A balloon winch hangs under a plate above a rover's deck, and this upright holds that plate. Its datum is the middle of its lower end, which stands on a 210 x 110 mm aluminium foot; a 10 mm hole in the foot's middle vents the post. The plate's underside is 445 mm up; the plate is 160 mm wide and reaches 248 mm forward. The drum's flanges come to 41 mm in front of the axis, and the winch motor passes 84 mm to one side. At its strongest the winch draws 175 N on a line that leaves a guide 203 mm forward and 627 mm up, at any slant. The winch weighs about 5 kg. It stands in rain and dust. One a vehicle, three a year.

Room in front of the axis is the tight limit. A section 60 mm deep leaves 11 mm to the drum's flanges. Sideways there is more space, and 120 mm of width supports most of the 160 mm plate while keeping 24 mm from the motor.

I use 120 x 60 x 3 mm aluminium box section, sawn square to 445 mm and welded to foot and plate. No bend or machining is needed, and it is powder coated with the finished stand.

Strength isn't in question. A level pull of 175 N at the guide gives 175 x 0.627 = 110 Nm at the foot, and an upward one 36 Nm. Even both together stress the section's weaker direction to under 7 MPa. The size serves stiffness and a long weld at each end, as the load hangs well forward. A closed box also resists the twist when the line pulls to one side.

CAD program (build123d, mm):

```python
"""Winch post."""

from build123d import *

TUBE = 40
UPPER_RAIL_Z = 665
SPINE_Z = UPPER_RAIL_Z + TUBE / 2
DECK_Z = SPINE_Z + TUBE
DECK_T = 4
DECK_TOP = DECK_Z + DECK_T
WINCH_POST = (120, 60, 3)
WINCH_PLATE_T = 6
WINCH_TOP_Z = 1180
CUT = Mode.SUBTRACT


def box_section(plane, w, h, wall, r=0):
    with BuildSketch(plane) as section:
        if r:
            RectangleRounded(w, h, r)
            RectangleRounded(w - 2 * wall, h - 2 * wall, r - wall, mode=CUT)
        else:
            Rectangle(w, h)
            Rectangle(w - 2 * wall, h - 2 * wall, mode=CUT)
    return section.sketch


with BuildPart() as post:
    extrude(box_section(Plane.XY, *WINCH_POST), WINCH_TOP_Z - DECK_TOP - WINCH_PLATE_T)

result = post.part
```
